Two doors close the front of the kiosk side by side, and only the left one has a lock. The left door must therefore hold the right one shut. Two catches do this, at different heights, so we need 400 a year.

Take x from the cabinet's left wall and y backward from the right door's face. The left door's edge flange is 1.5 mm thick and ends at x 550. The right door's flange starts at x 553 and is also 1.5 mm thick. Both flanges end at y 45, and the cabinet frame begins at y 48. The left door opens first and closes last.

Design for a 100 N pull at the right door's edge, all on one catch. The doors are steel, welded and powder coated. There is at least 190 mm of free height at each place.

Only the 3 mm between the flange ends and the frame is free, so the catch is a flat plate lying in it. Welded to the right door's flange end, it reaches behind the left door's flange, which blocks it from coming forward.

I use 2 mm DC01, laser-cut. That leaves 1 mm to the frame for coating and door sag; a 3 mm plate would touch.

The plate is 28 mm wide. Sixteen of these point left, so 13 mm lie behind the left door. The other 12 mm lie behind the right door and give the weld a corner to sit in.

Its 140 mm height spreads the weld along thin sheet. Bending is slight: 100 N × 4.5 mm over a section modulus of 140 × 2² / 6 = 93 mm³ gives 5 MPa. Corners are rounded by 3 mm, since hands pass here when the door is open.

The model, in CadQuery:

```python
"""Door tongue. The left door shuts over it, and so holds the right door.

Drawn from the right door's flange end: x = 0 here is x 553 in the cabinet, y = 0 is y 45, and z = 0 is the plate's mid-height.
"""

import cadquery as cq

HEAVY = 2

result = (
    cq.Workplane("XY")
    .box(28, HEAVY, 140)
    .edges("|Y")
    .fillet(3)
    .translate((-2, HEAVY / 2, 0))
)
```
